Each finger of a small classroom gripper needs a soft facing, so that it holds objects without marking them.

- It sticks to a flat nylon face, 28.9 mm long and 20.3 mm high, flush with the fingertip.
- With the fingers shut their faces stand 6 mm apart, and the two facings should just touch.
- The fingers can close a further 1.5 mm each, which the facings must absorb.
- Each finger presses with 5 N. Together they should hold 500 g, which asks for a friction coefficient of about 0.5.
- Pupils will wear it out, so it should be cheap and easy to replace.
- Two per gripper, 2,000 a year.

The facing has to give way by 1.5 mm under a few newtons, which rules out solid rubber at this thickness. Soft open-cell foam does it. Half of the 6 mm gap makes each pad 3 mm thick, so the full squeeze takes it to half its height.

The pad is 26 x 20 mm. That fills the height of the finger's face and leaves about 3 mm free at the inner end. At 5 N the pressure is 5 / 520 mm², about 10 kPa, which is gentle on the object. The foam must sink to half its height at no more than this pressure, so the strip has to be ordered in a soft open-cell grade: most closed-cell strip needs several times as much. Whether the foam reaches the friction of 0.5 has to be tested.

Self-adhesive strip cut on a steel-rule die needs only a cheap tool and no separate glue, and a worn pad peels off. The corners have a 0.5 mm radius.

The part in CadQuery (millimetres):

```python
"""Pad."""

import cadquery as cq

PAD_L, PAD_W, PAD_T, PAD_R = 26, 20, 3, 0.5

result = (
    cq.Workplane("XY")
    .box(PAD_L, PAD_W, PAD_T, centered=(True, True, False))
    .edges("|Z")
    .fillet(PAD_R)
)
```
